A small water tank turns with a robot on an upright window, and its atomiser must stay wet in every position until the tank is nearly empty. Measured from the tank's middle, the inside is 20.1 x 58.5 mm with corners of about 3 mm. The atomiser's mesh stands beyond the +x wall, 14.7 mm from the middle, behind a bore 7.5 mm across at its narrowest. Four pairs of 2 mm pins, at (±7.1, ±14), grip across a 3 mm gap level with the bore. Tap water is used, and two tanks a robot make 200,000 a year.

Water lies along whichever wall is lowest, so the felt must reach every wall. It is a frame of 19.2 x 57.6 mm with 5 mm sides, less than 0.5 mm from the tank's walls all round when it lies in the middle, and about 0.9 mm from one wall when it lies against the opposite one. Some of it always dips in, and the open middle leaves room for water.

A tongue 5 mm wide runs from the frame through the bore. With 4 mm of thickness its diagonal is 6.4 mm, so it passes the 7.5 mm bore without being pinched. It is 0.8 mm longer than the way to the mesh when the frame lies in the middle of the tank. The frame has 0.45 mm of play toward the -x wall, and the pins grip it wherever it lies, so a tongue only 0.3 mm over length could end 0.15 mm short of the mesh. This one is still pressed on by 0.35 mm. With the frame against the +x wall the press grows to 1.25 mm, but it stays light, because the frame's soft side can bow back between its pins, 28 mm apart.

The pins squeeze the felt from 4 to 3 mm and hold it level. Polyester felt doesn't rot in standing water. Frame and tongue are flat and of one thickness, so a steel-rule die cuts them from sheet in one stroke.

The part in CadQuery (millimetres):

```python
"""Wick. Polyester felt. The frame lies along all four walls, so that some of it dips in the water however the body turns; its tongue presses on the mesh.
x and y start at the robot's middle and z at the glass: the tank's middle is at x = 51.2, and the bore's axis at z = 28."""

import cadquery as cq

FLOOR_Z = 16
WALL = 2
FLOOR_TOP = FLOOR_Z + WALL
RIM_Z = 38
NOZZLE_H = RIM_Z - FLOOR_TOP
NOZZLE_X, NOZZLE_Z = 64.6, FLOOR_TOP + NOZZLE_H / 2
MESH_Z = 1.3
TANK_X = 51.2
WICK, WICK_R, WICK_W, WICK_T, WICK_PRESS = (19.2, 57.6), 3, 5, 4, 0.8  # the press, drawn unsqueezed, covers the frame's 0.45 of play
WICK_Z, WICK_TIP_X = NOZZLE_Z - WICK_T / 2, NOZZLE_X + MESH_Z + WICK_PRESS

plane = cq.Plane(origin=(TANK_X, 0, WICK_Z))

wick = cq.Workplane(plane).box(*WICK, WICK_T, centered=(True, True, False)).edges("|Z").fillet(WICK_R)
tongue = cq.Workplane(plane).box(WICK_TIP_X - TANK_X, WICK_W, WICK_T, centered=(False, True, False))
window = (
    cq.Workplane(plane)
    .box(WICK[0] - 2 * WICK_W, WICK[1] - 2 * WICK_W, WICK_T, centered=(True, True, False))
    .edges("|Z")
    .fillet(WICK_R)
)

result = wick.union(tongue).cut(window)
```
